Needed: 1,800 connecting rods a year for a desktop motion platform, where each joins a servo's crank to the moving plate. The two ball joints have their centres 119 mm apart. Measured from its own ball centre toward the other, each nylon joint has its mouth at 25 mm and an M3 thread from there in to 12 mm. The rod carries up to 46 N in push and pull, free to swivel at both balls. Its length must be adjustable by a millimetre or so at assembly, so that all six legs match, and students handle it with bare hands indoors.

Push rules, as a slim rod buckles before it crushes. Stainless 304 wire of 2.7 mm has a second moment of 2.6 mm⁴, so over 119 mm it buckles at π² × 193,000 × 2.6 / 119² = 350 N, over seven times the load. It doesn't rust in students' hands.

The diameter also suits the thread. It is close to the 2.675 mm pitch diameter of M3, so the threads can be rolled straight on the wire and stand proud of it. Nothing has to be turned down.

At 90 mm long, each end stops 14.5 mm from its ball centre. That puts 10.5 mm of thread in each joint and leaves 2.5 mm before the joint's thread runs out, which is the room for adjustment. The threads are 18 mm long, so 7.5 mm shows outside each mouth. A 0.3 mm chamfer starts each end in the nylon.

CAD program (build123d, mm):

```python
"""Rod, along z from one end at z = 0; the ball centre of that end lies at z = -14.5."""

from build123d import *

M3 = 3
ROD_L, ROD_THREAD, ROD_CHAMFER = 90, 18, 0.3
ROD_D = 2.7  # h11 wire, 2.64 to 2.7, for the 2.675 pitch diameter of M3: the rolled threads stand proud of it, and run snug in the nylon
UP = (Align.CENTER, Align.CENTER, Align.MIN)

with BuildPart() as rod:
    Cylinder(ROD_D / 2, ROD_L, align=UP)
    with Locations((0, 0, 0), (0, 0, ROD_L - ROD_THREAD)):
        Cylinder(M3 / 2, ROD_THREAD, align=UP)
    chamfer(rod.edges().group_by(Axis.Z)[0] + rod.edges().group_by(Axis.Z)[-1], ROD_CHAMFER)

result = rod.part
```
